A sprung arm keeps the track of a washing robot tight. The arm is a 5 mm stainless plate with an 18 mm hole, and it swings a few degrees on a fixed 12 mm pivot. Design the hub that joins the arm to its pivot bearings. It must keep the arm from tilting.

From the arm's inner face, measured outward along the pivot:
- the track's roller pushes with up to 130 N, its middle at 32 mm;
- the spring pulls with up to 102 N, 7 mm on the inner side;
- a shroud's wall stands at 73 mm, and the pivot's end screw needs 10 mm before it.

A guide block's face lies 17 mm from the pivot's axis along the whole hub. The bearings are plain acetal bushes, 12 mm bore, 14 mm outside and 9 mm long, with a 20 mm flange 1 mm thick. Expect grit and water. 600 a year.

The roller and the spring pull at different places along the pivot, so a 5 mm plate alone would tilt and wear its bearing at the edges. The hub spreads two bushes instead. It is 35 mm long, which brings its outer end 3 mm past the roller's middle, so the roller's load falls within the outer bush.

With the bushes' middles 26 mm apart, the roller alone loads the outer one with 130 × 27.5 / 26 = 138 N, or 1.3 MPa on 12 × 9 mm. The spring alone loads the inner one with 102 × 37.5 / 26 = 147 N, or 1.4 MPa. Both are light for acetal.

The body is 21 mm across and clears the guide block by 6.5 mm. A spigot 5 mm long and 18.05 mm in diameter presses into the arm up to a 1.5 mm shoulder, which squares the two. One bore runs right through. It is turned to 13.8 mm, as the program draws it, and reamed through to 14 mm once the hub is in the arm, so both bushes' seats are cut in one pass and line up. The press squeezes the spigot's 2 mm wall and closes the bore there by about 0.03 mm. In a bore finished beforehand, that would leave the inner bush only some 0.01 mm of its 0.04 mm play on the pivot.

It is turned from stainless 303, which suits the stainless arm in the wet.

CAD program (CadQuery, mm):

```python
"""Arm hub."""

import cadquery as cq

LEAD = 0.5  # lead-in chamfer
ARM_T = 5
ARM_BORE = 18
ARM_HUB = (21, 35)
ARM_BUSH = (12, 14, 9)
REAM = 0.2  # left in the bore, which is reamed to the bushes' seat once the hub is in the arm


def turned(points):
    """A turned piece from the (diameter, z) corners of its half section, revolved about z."""
    return cq.Workplane("XZ").polyline([(d / 2, z) for d, z in points]).close().revolve(360, (0, 0, 0), (0, 1, 0))


def make_arm_hub():
    """Pressed into the tension arm up to its shoulder, then reamed; a flanged bush sits in each end."""
    # The reamer leaves 0.3 of each edge to lead the bush in
    (d, length), spigot, bore, edge = ARM_HUB, ARM_BORE + 0.05, ARM_BUSH[1] - REAM, 0.3 + REAM / 2
    return turned([(bore + 2 * edge, 0), (spigot - 2 * LEAD, 0), (spigot, LEAD), (spigot, ARM_T), (d, ARM_T), (d, length - LEAD), (d - 2 * LEAD, length),
                   (bore + 2 * edge, length), (bore, length - edge), (bore, edge)])


result = make_arm_hub()
```
